- Locks a drone's folding arm, both open and folded. A knob pulls it; a spring returns it.
- Datum: the fixed collar's face, on which the arm's collar turns; heights run along the pin.
- Fixed collar: two holes, Ø4 and 3.5 mm deep, 15 mm from the swivel's axis.
- Stops: a Ø2 dowel in the arm's collar, 11 mm from the swivel's axis, meets an end of the fixed collar's groove when the arm is open and when it is folded. Pin and hole are then in line.
- The pin slides in a barrel on the arm: bore Ø5.5 up to a roof at 13 mm, then a Ø2.7 hole to the top at 14.5 mm.
- Knob: M2.5 thread, outside the barrel.
- Spring: 5.2 mm outside, 4.2 inside; 9.5 mm long under the roof when locked.
- Worst load: 7.4 N·m about the swivel's axis, in a bad landing.
- A locked arm must have no free play, even after wear.
- Rain and grit. 500 a year.

The landing moment puts at most 7.4 N·m / 15 mm = 490 N across the pin. At the nose's Ø3.79 that is 43 MPa of shear, so strength is easy and play is the real problem.

A cylinder needs clearance to enter its hole. I make the nose a cone of 5° a side, which seats in the hole's mouth. Its slope, 0.087, is below the usual friction of steel on anodised aluminium, so the load doesn't push it out. The shoulder behind the cone stops 1.2 mm above the face, which lets the pin sink further as the parts wear.

Behind the nose a Ø5.44 piston guides the pin in the barrel and carries the spring. The Ø3.8 stem steps down to M2.5 at 9.6 mm, and that step meets the roof after 3.4 mm of pull, when the 2.2 mm nose is clear of the hole.

The piston needs its 0.06 mm of play to slide, and the cone doesn't take that up. With pin and hole in line, a locked arm could still move 0.03 mm off its stop at the pin, or 0.1°, and the need for no free play would be missed. So I ask the fixed collar's designer to make its groove 0.1 mm shorter at each end. The holes stay where they are, since the same collar serves left and right arms, which turn opposite ways. The arm then stops 0.5° sooner, with the pin 0.136 mm short of the hole's centre. The cone bears on one side of the hole and wedges the arm's dowel against its stop. That pushes the piston 0.03 mm across its bore, which leaves the pin 0.106 mm off the hole's centre. The cone is therefore Ø3.79 at the face, 0.105 mm a side less than the hole, and the spring keeps its 9.5 mm. The pin can sink 1.2 mm, which takes up 0.105 mm of wear and tolerance at the pin; the knob stands as far off the barrel. The pin depends on the shorter groove: in the longer one it would sink to its shoulder, and the 0.03 mm would be back.

Every surface is round, so it is turned, from 303 stainless steel against rust. Nose and piston are cut in one hold, true to each other.

The part in OpenSCAD (millimetres):

```openscad
// Lock pin.

$fn = 96;

RUNNING_PLAY = 0.06;
LOCK_PIN_D = 3.79;  // of the cone at the collar's face: the arm stops short of the hole's centre, and the cone bears on one side of the hole
LOCK_DEPTH = 2.2;
LOCK_TRAVEL = 3.4;
LOCK_TAPER = 5;  // its nose is a self-locking cone, which seats in the hole's mouth and can follow wear so far
LOCK_TAKE_UP = 1.2;
BARREL_BORE = 5.5;
BARREL_ROOF = 13;
BARREL_TOP = 14.5;
PISTON_TOP = 3.5;
STEM_D = 3.8;
STEM_THREAD = 2.5;
KNOB_Z = BARREL_TOP + LOCK_TAKE_UP;

function nose_r(z) = LOCK_PIN_D / 2 + z * tan(LOCK_TAPER);

NOSE_R = nose_r(0.3 - LOCK_DEPTH);
NOSE_ROOT_R = nose_r(LOCK_TAKE_UP);
PISTON_R = (BARREL_BORE - RUNNING_PLAY) / 2;
LOCK_PIN_PROFILE = [
    [NOSE_R - 0.3, -LOCK_DEPTH],
    [NOSE_R, 0.3 - LOCK_DEPTH],
    [NOSE_ROOT_R, LOCK_TAKE_UP],
    [PISTON_R, LOCK_TAKE_UP],
    [PISTON_R, PISTON_TOP],
    [STEM_D / 2, PISTON_TOP],
    [STEM_D / 2, BARREL_ROOF - LOCK_TRAVEL],
    [STEM_THREAD / 2, BARREL_ROOF - LOCK_TRAVEL],
    [STEM_THREAD / 2, KNOB_Z + 3.7],
    [STEM_THREAD / 2 - 0.3, KNOB_Z + 4]
];

module pin() {
    rotate_extrude()
        polygon(concat([[0, -LOCK_DEPTH]], LOCK_PIN_PROFILE, [[0, KNOB_Z + 4]]));
}

pin();
```
